- Outer cover on the right flank of an office robot, above its skirt and round a removable door.
- Datum: floor midway between the drive wheels; x forward, z up.
- The door lies flush with it. The door's outside is a cylinder of 630 mm radius, leaning in 3 degrees. At x −83, z 103 it lies 216 mm to the right of the datum and faces 24 degrees aft of square. Its front edge is at x −87.6, its top at z 373.4, the corner radius 20.
- Skirt's top edge: level at z 103 to x 32, then up to x 118, z 225, then falling forward to x 215, z 197. The corners at x 32 and x 118 are rounded at 55 and 32 mm.
- Roof seam: x −284, z 460; x −111, z 420; x 188, z 261.
- Front seam to the nose piece: x 166, z 208 to x 188, z 262. The nose piece is screwed to the frame, and its 2.5 mm tongue reaches about 17 mm behind the shell, to be bonded there.
- Handle column at the tail: its front edge is at x −284.
- Three 24 mm wide frame brackets reach its back, with feet at x −72, z 104; x −70, z 342; x −180, z 382.
- Load: knocks and hands. Indoors.
- 200 a year.

Since the door lies on a plain cylinder, the shell can continue the same surface. A sheet curved one way only needs no stretching, so it keeps its full thickness and one form serves for door and shell.

I use 3 mm ABS sheet, hot-draped to the 630 mm radius, with its edges cut square to the sheet.

The shell is one piece. It comes down ahead of the door and runs back over its top to the tail, so the door opening needs no separate frame. Round the door the seam is 1.2 mm seen from the side (1.3 mm along the sheet at the door's front edge), and the inside corner follows the door's 20 mm radius at 21.2 mm. Along the skirt and the roof it stands back 1.5 to 1.7 mm.

The back is left plain. The three brackets, and a fourth that I ask for, are bonded to it, one low, one near the top and two on the long arm over the door, so no screw shows outside. The front end, some 240 mm ahead of them, is bonded to the nose piece's tongue.

The fourth bracket holds the arm's tail end. With three alone the arm runs 124 mm past the last of them, 3 mm thick and about 73 mm high, so I = 73 × 3³ / 12 = 164 mm⁴. With ABS at 2200 MPa, a hand's 20 N at the end then bends it 20 × 124³ / (3 × 2200 × 164) = 35 mm. I therefore ask the frame's designer for a bracket like the third, 24 mm wide and 26 mm high, with its foot at x −262, z 382. It leaves only 18 mm free, which the same hand bends 20 × 18³ / (3 × 2200 × 164) = 0.1 mm. The softest spot left is the top corner, 50 mm above the bracket. If only the 42 mm of sheet from the bracket's front edge to the tail resists there, I = 42 × 3³ / 12 = 95 mm⁴, and the sheet bends 20 × 50³ / (3 × 2200 × 95) = 4 mm and springs back. The frame still lacks this bracket, and it must be added before the shell is made. The model below is of the shell alone.

The part in CadQuery (millimetres):

```python
"""Right side shell."""

import math
import cadquery as cq

WALL = 3                            # formed and hot-bent ABS
SEAM = 1.2
DRAFT = 3
BELT_Z = 103                        # the level part of the skirt's top edge
FLANK_R = 630
BODY_PLAN = (183, 186, 84, 290, -212, 103)
ROOF_SEAM = (-111, 420)             # x, z where the roof seam changes slope
DECK_SLOPE, BONNET_SLOPE = 13, 28
TAIL_X = -284                       # where the flanks meet the handle column
DOOR_X, DOOR_TOP, DOOR_R = -87, 374, 20
CHEEK_SEAM = ((166, 208), (188, 262))
SKIRT_TOP = [(-140, BELT_Z, 0), (32, BELT_Z, 55), (118, 225, 32), (215, 197, 300), (340, 172, 0)]


def shifted(line, by):
    """An open line of corners, moved to its left."""
    points = [cq.Vector(*c[:2]) for c in line]
    ways = [(b - a).normalized() for a, b in zip(points, points[1:])]
    out = []
    for corner, point, u, v in zip(line, points, ways[:1] + ways, ways + ways[-1:]):
        p = point + cq.Vector(-u.y - v.y, u.x + v.x) * (by / (1 + u.dot(v)))
        radius = corner[2]
        out.append((p.x, p.y, radius and radius - by * math.copysign(1, u.cross(v).z)))
    return out


def prism(corners, depth):
    """A polygon of (x, z) or (x, z, radius) corners, extruded from the XZ plane to the right side."""
    body = cq.Workplane("XZ").polyline([c[:2] for c in corners]).close().extrude(depth)
    for x, z, radius in (c for c in corners if len(c) > 2 and c[2]):
        body = body.edges(cq.selectors.NearestToPointSelector((x, -depth / 2, z))).fillet(radius)
    return body


def flank_centre(sizes):
    """Centre of the right flank's arc in the plan."""
    tip_x, tip_y, tip_r, _, tail_x, tail_r = sizes
    tail, tip = cq.Vector(tail_x, 0), cq.Vector(tip_x, -tip_y)
    span, way = (tip - tail).Length, (tip - tail).normalized()
    along = ((FLANK_R - tail_r) ** 2 - (FLANK_R - tip_r) ** 2 + span ** 2) / (2 * span)
    return tail + way * along + cq.Vector(-way.y, way.x) * math.sqrt((FLANK_R - tail_r) ** 2 - along ** 2)


FLANK_FACING = -114                 # the way in which the middle of the right flank looks
FLANK_AXIS = (
    cq.Location(flank_centre(BODY_PLAN) + cq.Vector(0, 0, BELT_Z))
    * cq.Location((0, 0, 0), (0, 0, 1), FLANK_FACING)
    * cq.Location((FLANK_R, 0, 0))
    * cq.Location((0, 0, 0), (0, 1, 0), -DRAFT)
    * cq.Location((-FLANK_R, 0, 0))
    * cq.Location((0, 0, 0), (0, 0, 1), 180)    # the drum's own seam lies away from the flank
)


def flank_panel(outline):
    """The right flank inside an outline seen from the side, its edges square to the sheet."""
    drum = cq.Workplane(cq.Plane(FLANK_AXIS)).workplane(offset=-100).circle(FLANK_R).extrude(600)
    face = drum.faces("%CYLINDER").val().intersect(prism(outline, 400).val()).Faces()[0]
    return cq.Workplane(obj=face.thicken(-WALL))


def seam_z(x):
    """Height of the roof seam at x."""
    return ROOF_SEAM[1] - (x - ROOF_SEAM[0]) * math.tan(math.radians(DECK_SLOPE if x < ROOF_SEAM[0] else BONNET_SLOPE))


def make_right_side_shell():
    (x0, z0), (x1, z1) = CHEEK_SEAM
    low = shifted(SKIRT_TOP, SEAM + 0.5)
    top = [(x, seam_z(x) - SEAM - 0.5) for x in (x1, ROOF_SEAM[0], TAIL_X + SEAM)]
    return flank_panel([
        (DOOR_X + SEAM / 2, low[0][1]),
        low[1],
        low[2],
        (x0 + 1, z0 + 4.6),
        *top,
        (TAIL_X + SEAM, DOOR_TOP + SEAM / 2),
        (DOOR_X + SEAM / 2, DOOR_TOP + SEAM / 2, DOOR_R + SEAM),
    ])


result = make_right_side_shell()
```
